This fork shifts the first-second sleeve of a car gearbox 8 mm each way; 200,000 are needed a year. Measure from the sleeve's centre: forward, up, and along the shaft toward the engine. The sleeve's groove is 7.9 mm wide with a floor of 41.5 mm radius. Plastic shoes with 1.3 mm walls run in it; each snaps on by 3 mm pips, 5.3 mm from the fork's inner edge. The fork is fixed to an 18 mm guide tube at 15.5 mm back, 79.4 mm up. A second shaft, up to 36 mm thick, passes at 62.5 mm forward, 41.4 mm up; gears on it start 13 mm toward the engine and 17.5 mm away from it. A finger 12 mm thick pushes the fork with 450 N at 63.5 mm forward, 103.4 mm up, 29.5 mm away from the engine. Its 8 mm nose reaches 22 mm further and swings 15 mm. The next fork's head lies 7 mm above.

The groove less two shoe walls and 0.15 mm of play a side leaves 5 mm, so the fork is 5 mm plate throughout. It is stamped from C45, bent once, welded to its tube and hardened. The two 3 mm holes for the shoes' pips are drilled before hardening, since a punch that much thinner than the plate would soon break. At full travel the plate reaches 10.5 mm from the middle, short of the gears on both sides.

The finger stands beyond the second shaft, so a bridge carries the plate over it with about 2.5 mm of room. There the plate bends level, at 7.5 mm inside radius, into a head that leaves 2 mm below the next one.

The head's notch has a 12.4 mm throat for the finger. Behind it the notch widens to 23.8 mm, because the nose swings 15 mm while the fork moves only 8.

The horn on the notch's free side is 7 mm wide. The finger pushes it 23 mm from its root, which bends it to 450 × 23/41 = 250 MPa.

The part in CadQuery (millimetres):

```python
"""Low fork. X runs toward the engine, Y forward and Z up.

The origin is in the middle of the plate, on the axis of the second shaft (the input shaft).
The sleeve's centre is at OUTPUT, 62.5 mm back and 41.4 mm down from there.
"""

import cadquery as cq
from math import acos, atan2, cos, degrees, dist, radians, sin


def polar(r, angle, centre=(0, 0)):
    return centre[0] + r * cos(radians(angle)), centre[1] + r * sin(radians(angle))


def bearing_to(a, b):
    return degrees(atan2(b[1] - a[1], b[0] - a[0]))


CENTRES = 75
OUTPUT_ANGLE = 213.5
OUTPUT = polar(CENTRES, OUTPUT_ANGLE)
RAIL_NEAR = (-78, 38)
TRAVEL = 8
SLEEVE_HALF = 9.5
FACE = 13
GEAR_FACE = SLEEVE_HALF + TRAVEL
UNIT = GEAR_FACE + FACE
GROOVE_R = 41.5
GROOVE_W = 7.9
FINAL_X = 2
REVERSE_HUB = 31
SYNC_X = FINAL_X - REVERSE_HUB - UNIT
SELECTOR = (-89, -20)
GATE = 7
NEUTRAL_Z = 69
FINGER_TIP = 12
FORK_T, FORK_BAND, FORK_BEND, FORK_EYE, FORK_PLAY, GATE_PLAY = 5, 12, 7.5, 15.1, 0.15, 0.2
HEAD_Y, THROAT_Y, REVERSE_Y, NOTCH_FLOOR, HEAD_END, NOTCH_HALF, HORN = -4, 2.5, 13, 24, 35, 11.9, 7  # a forward fork's notch widens behind its throat, round the nose
BRIDGE = [(-78, 49, 1), (-78, -8, 1), (-23, -8, 1), (-16, 21, 12), (29, 21, 8), (29, 49, 1)]  # it carries the first-second fork over the input shaft
PAD_SIZE, PAD_WALL, PAD_PIP, PAD_HOLE = (11, 14), GROOVE_W / 2 - FORK_T / 2 - FORK_PLAY, (6.6, 0.5), 3  # depth, height; the pips' place and height
FORK_HUB_R = 9
NECK = (HEAD_Y, 29)


def belt(workplane, a, b):
    """The taut outline round two circles (u, v, r)."""
    bearing = bearing_to(a, b)
    lean = degrees(acos((a[2] - b[2]) / dist(a[:2], b[:2])))
    return (
        workplane.moveTo(*polar(a[2], bearing + lean, a))
        .threePointArc(polar(a[2], bearing + 180, a), polar(a[2], bearing - lean, a))
        .lineTo(*polar(b[2], bearing - lean, b))
        .threePointArc(polar(b[2], bearing, b), polar(b[2], bearing + lean, b))
        .close()
    )


def rounded(plane, corners):
    """A sheet of the fork's thickness, centred on a plane, from corners (u, v, radius)."""
    body = (
        cq.Workplane(plane)
        .workplane(offset=-FORK_T / 2)
        .polyline([(u, v) for u, v, r in corners])
        .close()
        .extrude(FORK_T)
    )
    for u, v, r in corners:
        if r:
            spot = plane.toWorldCoords((u, v, 0)).toTuple()
            body = body.edges(cq.selectors.NearestToPointSelector(spot)).fillet(r)
    return body


def sheet():
    return cq.Workplane("YZ", origin=(-FORK_T / 2, 0, 0))


y, z = OUTPUT
near, far = NECK
inner = GROOVE_R + GATE_PLAY
start, level = FORK_T / 2 + FORK_BEND, NEUTRAL_Z - GATE
top = level - start

# The flat part of the fork, up to its bend
eye_top = sheet().moveTo(RAIL_NEAR[0], top + FORK_EYE / 2).rect(2 * FORK_EYE, FORK_EYE).extrude(FORK_T)
neck = sheet().moveTo((near + far) / 2, (36 + top) / 2).rect(far - near, top - 36).extrude(FORK_T)
pad_slot = (
    sheet()
    .moveTo(y, z + PAD_SIZE[1] / 2 + 2.5 - 15)
    .rect(2 * (inner + PAD_WALL), 30)
    .extrude(FORK_T)
    .edges("|X")
    .fillet(2.5)
)
plate = (
    belt(sheet(), (y, z, GROOVE_R + FORK_BAND), (*RAIL_NEAR, FORK_EYE))
    .extrude(FORK_T)
    .cut(eye_top)
    .union(rounded(cq.Plane.named("YZ"), BRIDGE))
    .union(neck)
    .cut(sheet().moveTo(y, z).circle(inner).extrude(FORK_T))
    .cut(sheet().moveTo(y, z - 35).rect(140, 50).extrude(FORK_T))
    .cut(pad_slot)
)
plate = plate.faces("<Z").edges("|X").fillet(FORK_T / 2)
plate = plate.cut(sheet().moveTo(*RAIL_NEAR).circle(FORK_HUB_R + 0.05).extrude(FORK_T))

pips = [(y + side * (inner + PAD_PIP[0]), z) for side in (1, -1)]
plate = plate.cut(sheet().pushPoints(pips).circle(PAD_HOLE / 2).extrude(FORK_T))

# The head of the fork (distance from its plate, y), from the bend on
at = abs(SELECTOR[0] - SYNC_X)
half, out = FINGER_TIP / 2 + GATE_PLAY, NOTCH_HALF + HORN
notch = [(half, HEAD_Y, 1.5), (half, THROAT_Y, 2.5), (NOTCH_HALF, REVERSE_Y, 4), (NOTCH_HALF, NOTCH_FLOOR, 4)]
horn = [(half + HORN, HEAD_Y, 2.5), (out, REVERSE_Y - 3, 6)]
arm = rounded(
    cq.Plane.named("XY", origin=(0, 0, level)),
    [
        (start, near, 0),
        *((at - u, v, r) for u, v, r in notch),
        *((at + u, v, r) for u, v, r in notch[::-1] + horn),
        (at + out, HEAD_END, 5),
        (at - NOTCH_HALF, HEAD_END, 4),
        (start + 1.5, far, 2.5),
        (start, far, 0),
    ],
)

bend = (
    cq.Workplane("XY", origin=(0, (near + far) / 2, top))
    .rect(FORK_T, far - near)
    .revolve(90, (start, 0, 0), (start, 1, 0))
)

result = plate.union(bend).union(arm).mirror("YZ")
```
